This part closes the upper half of a hand-held fidget pad and backs its controls against 50 N thumb pushes; 200,000 are needed a year. In mm from the pad's centre (x along it, z up from the seam), it meets screw bosses at (-20.5, ±10, 3.1); a 26 mm steel plate at (27.5, 0, 3.1) with a centre screw, four 1.6 mm pins at 10.3 radius on its diagonals and four vents at 9.7 along x and y; a 2 × 24 axle along y at (-11, 0, 5.7) with three 12.6 × 2.7 wheels at 7.5 pitch; a sliding ball cup, 12.4 × 3, at x 4.7, its back at z 2.0 with a 0.3 pip over a 0.4 high dome on 8 mm film; and a joystick at x -33, with a 9.6 mm spring standing at z -3.5, an 11 mm foot on it at z 3.3 and a heel of 5 mm radius about z 5.5, where it tilts 16° each way. Below are a 6.4 mm support ring at (-33, 0, -5.0) and a plate at z -1.2, whose cross ribs at x 21 and 34 rise to z 1.4. Screws are 2 mm.

Buttons, wheels, ball and joystick need support at different heights, so I mould one ABS plate, 1.5 mm thick and 26 mm wide, with cups and posts on it.

The spring's cup narrows to 9.5 mm at its floor to centre the 9.6 mm end coil; any play there lets the joystick lean. The 0.7 mm wire is widest 0.35 mm up, where the cup is already 9.66 mm wide, so the coil isn't gripped but has 0.03 mm a side, or 0.13 mm if it is wound 0.2 mm small, as such springs can be. Over the 9 mm up to the pivot that is a lean of about 0.2°, or 0.8° with the small coil. Even this shifts the edge of the 19.8 mm cap by only some 0.14 mm, too little to see. A ring inside the spring stops 0.2 mm short of the heel. A hard push therefore closes that gap, then the 0.2 mm under the cup, and ends on the support ring.

The ball cup slides in a pocket with 0.2 mm a side. A recess 0.3 mm deep centres the dome's film, and a 1.2 mm hole lets its air out.

Posts reach z 4.7 under the axle, and cheeks 24.6 mm apart keep it endways. The wheels dip through slots 12.6 × 3.7 mm. Ribs reach down to z -1.0, so the plate can sag only 0.2 mm there before the lower plate helps. Under the buttons the lower plate's own ribs rise to 0.2 mm below my plate's underside, so my ribs end at x 17.

The model, in CadQuery:

```python
"""Top carrier."""

from math import radians, tan
import cadquery as cq

RIB = 1.3
RIB_DRAFT = 0.6
PLAY = 0.2
CARRIER_T, CARRIER_W, UPPER_Z, LOWER_Z = 1.5, 26, 3.1, -2.7  # UPPER_Z is this plate's top, which lies on the bosses; LOWER_Z is the lower plate's underside
CLEAR_D = 2.3
UPPER_SCREWS = [(-20.5, 10), (-20.5, -10)]  # a third stands amid the buttons
STICK_X = -33
PIVOT_Z = 5.5
HEEL_R = 5
FOOT_D = 11
FOOT_Z = 3.3
CUP_Z = -3.5
THRUST_R = 3.2
CUP_GRIP = 0.05
STICK_SPRING = {"wire": 0.7, "outer": 9.6, "active_coils": 3, "free_length": 8.3, "fitted_length": FOOT_Z - CUP_Z}  # snug in both seats, so that it stands the stick upright
WHEEL_X = -11
WHEEL_Z = 5.7
WHEEL_PITCH = 7.5
WHEEL_D = 12.6
WHEEL_W = 2.7
AXLE_D = 2
AXLE_L = 24
AXLE_ROOM = 24.6
BALL_X = 4.7
BALL_Z = 7.9
BALL_D = 10
SEAT_D = 12.4
SEAT_H = 3
SEAT_FLOOR = 0.9
PIP_L = 0.3
DOME_H = 0.4
FILM_D = 8
DOME_RECESS, VENT_D, VENT_OFFSET = 0.3, 1.2, 2
SEAT_Z = BALL_Z - BALL_D / 2 - SEAT_FLOOR
DOME_Z = SEAT_Z - PIP_L - DOME_H
KEYS_X = 27.5
KEYS_R = 7.7
LOCATOR_R = 10.3
LOCATOR_HOLE = 1.8


def at(x, z):
    """A horizontal workplane at the height z, centred on (x, 0)."""
    return cq.Workplane("XY", origin=(x, 0, z))


def revolved(x, *points):
    """An outline of (r, z) points, revolved about the vertical through (x, 0)."""
    return cq.Workplane("XZ", origin=(x, 0, 0)).polyline(points).close().revolve(360, (0, 0, 0), (0, 1, 0))


under, half = UPPER_Z - CARRIER_T, CARRIER_W / 2
mouth, floor = FOOT_D / 2 + 0.8, STICK_SPRING["outer"] / 2 - CUP_GRIP

carrier = (
    at(0, under)
    .polyline([(KEYS_X, half), (-23, half), (STICK_X - 2, mouth), (STICK_X - 2, -mouth), (-23, -half), (KEYS_X, -half)])
    .close()
    .extrude(CARRIER_T)
    .union(at(KEYS_X, under).circle(half).extrude(CARRIER_T))
    .union(at(STICK_X, under).circle(mouth + RIB).extrude(CARRIER_T))
)

underside = cq.Plane(origin=(0, 0, under), xDir=(1, 0, 0), normal=(0, 0, -1))
rib_h = under - (LOWER_Z + CARRIER_T + PLAY)
stiffeners = (  # stiffening ribs
    cq.Workplane(underside)
    .center(-0.5, 0)
    .rarray(1, CARRIER_W - RIB - 2 * PLAY, 1, 2)
    .rect(35, RIB)
    .extrude(rib_h, taper=RIB_DRAFT)
)
links = (  # ribs from the cup to the ball's pocket
    cq.Workplane(underside)
    .center((STICK_X + BALL_X) / 2, 0)
    .rarray(1, WHEEL_PITCH, 1, 2)
    .rect(BALL_X - STICK_X, RIB)
    .extrude(rib_h, taper=RIB_DRAFT)
)
carrier = carrier.union(stiffeners).union(links)

# spring cup, whose cone centres the end coil
carrier = carrier.union(
    revolved(STICK_X, (0, CUP_Z - RIB), (floor + 1, CUP_Z - RIB), (mouth + 1, under), (0, under))
).cut(revolved(STICK_X, (0, CUP_Z), (floor, CUP_Z), (mouth, UPPER_Z), (0, UPPER_Z)))

# seat of the heel, which takes the thumb's push
draft = (under - CUP_Z) * tan(radians(RIB_DRAFT))
thrust_ring = revolved(
    STICK_X,
    (THRUST_R - RIB, CUP_Z),
    (THRUST_R, CUP_Z),
    (THRUST_R - draft, under),
    (THRUST_R - RIB + draft, under),
)
carrier = carrier.union(thrust_ring).cut(at(STICK_X, PIVOT_Z).sphere(HEEL_R + PLAY))

# pocket of the ball seat
r, top = SEAT_D / 2 + PLAY, SEAT_Z + SEAT_H
carrier = (
    carrier.union(
        revolved(
            BALL_X,
            (0, DOME_Z - RIB),
            (r + 1.2, DOME_Z - RIB),
            (r + RIB, under),
            (r + RIB, UPPER_Z),
            (r + 1.2, top),
            (0, top),
        )
    )
    .cut(revolved(BALL_X, (0, DOME_Z + DOME_RECESS), (r - 0.02, DOME_Z + DOME_RECESS), (r + 0.03, top), (0, top)))
    # the recess that centres the dome, and its air vent
    .cut(at(BALL_X, DOME_Z).circle((FILM_D + PLAY) / 2).extrude(DOME_RECESS))
    .cut(at(BALL_X + VENT_OFFSET, DOME_Z - RIB).circle(VENT_D / 2).extrude(RIB))
)

# posts under the axle
post_h = WHEEL_Z - AXLE_D / 2 - UPPER_Z
carrier = carrier.union(
    at(WHEEL_X, UPPER_Z).rarray(1, WHEEL_PITCH, 1, 4).rect(AXLE_D + 1, RIB).extrude(post_h)
).union(at(WHEEL_X, UPPER_Z).rarray(1, AXLE_L, 1, 2).rect(AXLE_D + 1, RIB).extrude(post_h))

# cheeks at its ends
carrier = carrier.union(
    at(WHEEL_X, under).rarray(1, AXLE_ROOM + 1, 1, 2).rect(AXLE_D + 1, 1).extrude(WHEEL_Z + 0.4 - under)
)

wheel_slots = (
    at(WHEEL_X, under)
    .rarray(1, WHEEL_PITCH, 1, 3)
    .rect(WHEEL_D, WHEEL_W + 1)
    .extrude(CARRIER_T)
    .edges("|Z")
    .fillet(0.5)
)
screw_holes = at(0, under).pushPoints([*UPPER_SCREWS, (KEYS_X, 0)]).circle(CLEAR_D / 2).extrude(CARRIER_T)
locators = at(KEYS_X, under).polarArray(LOCATOR_R, 45, 360, 4).circle(LOCATOR_HOLE / 2).extrude(CARRIER_T)
key_vents = at(KEYS_X, under).polarArray(KEYS_R + VENT_OFFSET, 0, 360, 4).circle(LOCATOR_HOLE / 2).extrude(CARRIER_T)
carrier = carrier.cut(wheel_slots).cut(screw_holes).cut(locators).cut(key_vents)

result = carrier
```
